- Carries two wheels, a swivel stem and a brake lever in a radiator caster.
- Datum: middle of the axle; x to the trailing side, y up. Floor at y = −19.
- Axle: 6 mm, held fast.
- Wheels: 38 mm diameter, inner faces 7 mm either side.
- Stem at x = −14: pin of 7 mm, 7.5 mm at the top; collar underside y = 31.5; groove 5.6 mm diameter, y = 3.1 to 5.3; tip y = 0.2.
- Lever: 5 mm wide at its pivot, on a 3 × 10 mm pin at (15.6, 9), swinging 24°. Its arm carries a stub 20 mm across, 13 mm from the pivot, which locks the wheels. Locked, its arm rises 19.7° toward the axle, with its flat top 3.1 mm off the pivot; stop it there.
- The lever's sprung tooth is 12 mm wide. It passes 6.8 mm from the pivot at mid-swing, 20° axle-side of straight down, and can yield 1 mm.
- Loads: 180 N on the wheels, 100 N on the pedal; 70 °C.
- 200,000 a year.

So many interfaces in so little space call for one PA6 moulding, parted on its middle plane. A 2 mm hood of 23 mm radius clears the wheels by 2 mm. The 12 mm long hub has a 5.9 mm bore, which grips the axle by 0.1 mm.

The boss runs 28 mm down between the wheels to resist 180 × 14 = 2.5 N m. At 11.8 mm diameter it leaves 1.1 mm to each wheel. Slits free two tongues at its foot, whose lips snap into the stem's groove.

On the trailing side, a window about 5.5 mm wide lets the lever through between two cheeks, 10 mm over their outsides. A straight edge on the cheeks stops the locked arm. Below the pivot they carry a rounded 60 degree catch reaching 7.8 mm, so the tooth must yield nearly 1 mm to pass. The roots beside the stop are rounded.

The model, in CadQuery:

```python
"""Braked body."""

import cadquery as cq
from math import acos, atan2, cos, degrees, dist, radians, sin, sqrt, tan

plate_top = 57
sheet = 1.5
plate_under = plate_top - sheet
play = 0.25
wheel_r = 19
axle_d = 6
axle_grip = 0.1
axle_chamfer = 0.5
collar_h = 5
pin_d = 7
pin_head = 4
draft, least_draft, wall = 1, 0.55, 2
hood_r, hood_width, skirt = 23, 29, 5
trail = 14
hub_r, hub_width, web_t, rib_width, post_x, strut_angle = 5, 12, 1.6, 11, -1.2, 150
boss_d, boss_foot, boss_tongue_w, boss_tongue_length, lip_h, slit = 11.8, 3.5, 4.2, 8.3, 0.5, 1.1
boss_top = plate_under - collar_h - wheel_r
pin_groove_at = boss_top - boss_foot - 0.7
pin_root_d = pin_d + 2 * (pin_groove_at - 1) * tan(radians(least_draft))
window_x = 11
window_width = 5.5
pivot_r = 18
pivot_angle = 30
pivot_d = 3
cheek_width = 10
lug_r = 4.2
lug_root_r = 1.6
arm_length = 13
lock_r = 13.8
stub_point = 3.1
catch_reach, catch_r, catch_h = 7.8, 0.6, 7.4


def polar(r, angle, about=(0, 0)):
    return (about[0] + r * cos(radians(angle)), about[1] + r * sin(radians(angle)))


pivot = polar(pivot_r, pivot_angle)
arm_angle = pivot_angle + 180 - degrees(acos((pivot_r**2 + arm_length**2 - lock_r**2) / (2 * pivot_r * arm_length)))
# the locked lever: origin on its pivot, the stub at -x, y up
on_arm = cq.Plane(origin=(*pivot, 0), xDir=(*polar(1, arm_angle + 180), 0), normal=(0, 0, 1))


def stop_y(x, above=0):
    """Height at x of the edge that stops the locked arm, or of a parallel above it."""
    a = radians(arm_angle)
    return pivot[1] + (x - pivot[0]) * tan(a) - (stub_point + above) / cos(a)


def disc(r, x, y):
    """The part of a disc that lies left of x and above y."""
    corners = [(x, y), (x, hood_r), (-hood_r, hood_r), (-hood_r, y), (x, y)]
    return cq.Sketch().circle(r).polygon(corners, mode="i")


def stem_bore():  # the pin's head snaps under a lip on each of the boss's two tongues
    r, lip_r, foot = (pin_d + play) / 2, (pin_d + play) / 2 - lip_h, boss_foot - boss_top
    bore = (
        cq.Workplane("XY", origin=(-trail, boss_top, 0))
        .polyline([(0, 0), (0, foot - 1), (lip_r - 0.02, foot - 1), (lip_r, foot + 0.6), (r, foot + 0.6 + 1.7 * lip_h), ((pin_root_d + play) / 2, 0)])
        .close()
        .revolve(360, (0, 0, 0), (0, 1, 0))
    )
    foot_plane = cq.Workplane("XZ", origin=(-trail, boss_foot - 1, 0))
    beside_tongues = foot_plane.circle(r).extrude(-3.2).cut(foot_plane.rect(boss_tongue_w + slit, boss_d).extrude(-3.2))
    return bore.union(beside_tongues)


def window():
    """The lever's way through the hood and between the cheeks; it is open at the skirt."""
    return (
        cq.Workplane("XZ", origin=(window_x + hood_r / 2, -skirt - 2, 0))
        .rect(hood_r - 0.3, window_width - 0.3)
        .workplane(offset=-(boss_top + skirt + 2))
        .rect(hood_r + 0.5, window_width + 0.5)
        .loft()
    )


inner_r, floor_y = hood_r - wall, 0.5 - skirt
outer_x, inner_x = sqrt(hood_r**2 - skirt**2), sqrt(inner_r**2 - skirt**2)
body = (
    cq.Workplane("XY")
    .moveTo(outer_x, -skirt)
    .threePointArc((0, hood_r), (-outer_x, -skirt))
    .lineTo(-inner_x, -skirt)
    .threePointArc((0, inner_r), (inner_x, -skirt))
    .close()
    .extrude(hood_width / 2, taper=draft)
    .faces(">Z")
    .edges()
    .fillet(0.5)
)

# frame between the wheels
frame = disc(inner_r + 1, post_x + web_t / 2, floor_y)
body = body.union(cq.Workplane("XY").placeSketch(frame).extrude(rib_width / 2, taper=draft))

# pockets: they leave a web, a floor rib, a post and a strut to the boss
a, b = (-hub_r / 2, 1), polar(hood_r, strut_angle)
pockets = (
    disc(inner_r - 0.1, post_x - (web_t - 0.2) / 2, floor_y + web_t)
    .circle(hub_r + 0.2, mode="s")
    .push([((a[0] + b[0]) / 2, (a[1] + b[1]) / 2)])
    .rect(dist(a, b), web_t - 0.2, angle=degrees(atan2(b[1] - a[1], b[0] - a[0])), mode="s")
    .reset()
    .vertices()
    .fillet(0.8)
    .reset()
)
body = body.cut(
    cq.Workplane("XY", origin=(0, 0, rib_width / 2)).placeSketch(pockets).extrude((web_t - rib_width) / 2, taper=draft)
)
body = body.faces("|Z").faces(">Z[1]").edges().fillet(0.5)

# hub
body = body.union(cq.Workplane("XY").circle(hub_r).extrude(hub_width / 2, taper=draft))

# room for the pin's head
body = body.cut(
    cq.Workplane("XY", origin=(-trail, boss_foot, 0))
    .rect(pin_d + 1, 2 * pin_head)
    .extrude(web_t)
    .edges("|Z")
    .fillet(1)
)

# cheek: its straight edge stops the locked arm
post_side = post_x + web_t / 2
stop_end = (post_side, stop_y(post_side), 0)
lug_root = on_arm.toWorldCoords((-lug_r, stub_point)).toTuple()
lug_corner = on_arm.toWorldCoords((-lug_r, -lug_r)).toTuple()
cheek = (
    cq.Sketch()
    .polygon([
        (post_x, hub_r),
        (post_side, hub_r),
        stop_end,
        lug_root,
        lug_corner,
        on_arm.toWorldCoords((hood_r, -lug_r)).toTuple(),
        (2 * hood_r, 2 * hood_r),
        (post_x, 2 * hood_r),
        (post_x, hub_r),
    ])
    .vertices(cq.NearestToPointSelector(lug_corner))
    .fillet(lug_r - 0.2)
    .reset()
    .vertices(cq.NearestToPointSelector(stop_end))
    .fillet(3)
    .reset()
    .vertices(cq.NearestToPointSelector(lug_root))
    .fillet(lug_root_r)
    .reset()
    .circle(inner_r + 1, mode="i")
)
body = body.union(cq.Workplane("XY").placeSketch(cheek).extrude(cheek_width / 2, taper=draft))

# the detent's catch, a 60 degree point under the pivot
apex = (0, -catch_reach - catch_r)
catch = (
    cq.Sketch()
    .polygon([apex, polar(catch_h, 60, apex), polar(catch_h, 120, apex), apex])
    .vertices("<Y")
    .fillet(catch_r)
    .reset()
)
body = body.union(cq.Workplane(on_arm).placeSketch(catch).extrude(cheek_width / 2))

# coring over the stop
left, right = post_side + 0.1, window_x - wall
coring = (
    cq.Sketch()
    .circle(inner_r + 0.05)
    .polygon(
        [
            (left, stop_y(left, web_t)),
            (right, stop_y(right, web_t)),
            (right, hood_r),
            (left, hood_r),
            (left, stop_y(left, web_t)),
        ],
        mode="i",
    )
)
body = body.cut(
    cq.Workplane("XY", origin=(0, 0, cheek_width / 2)).placeSketch(coring).extrude((web_t - cheek_width) / 2, taper=draft)
)

# seats of axle and pivot pin
body = body.cut(
    cq.Workplane("XY")
    .circle((axle_d - axle_grip) / 2)
    .moveTo(*pivot)
    .circle((pivot_d + play) / 2)
    .extrude(hub_width / 2)
)
body = (
    body.edges()
    .filter(lambda e: abs(e.Center().z - hub_width / 2) < 0.01)
    .sort(lambda e: e.Length())[0]
    .chamfer(axle_chamfer)
)
body = body.union(body.mirror("XY"))

boss = (
    cq.Workplane("XY", origin=(-trail, boss_foot, 0))
    .polyline([(0, -0.3), (boss_d / 2, 0.1), (boss_d / 2, boss_top - boss_foot), (0, boss_top - boss_foot)])
    .close()
    .revolve(360, (0, 0, 0), (0, 1, 0))
    .edges("%CIRCLE")
    .edges("<Y")
    .fillet(0.8)
)
body = body.union(boss).cut(stem_bore())

# slits beside the boss's tongues
slit_length = boss_tongue_length + 1 - slit / 2  # between the centres of its round ends
slits = (
    cq.Workplane("XY", origin=(-trail, boss_foot - 1 + slit_length / 2, 0))
    .pushPoints([(-(boss_tongue_w + slit) / 2, 0), ((boss_tongue_w + slit) / 2, 0)])
    .slot2D(slit_length + slit, slit, 90)
    .extrude(boss_d / 2, both=True)
)
body = body.cut(slits).cut(window())

result = body
```
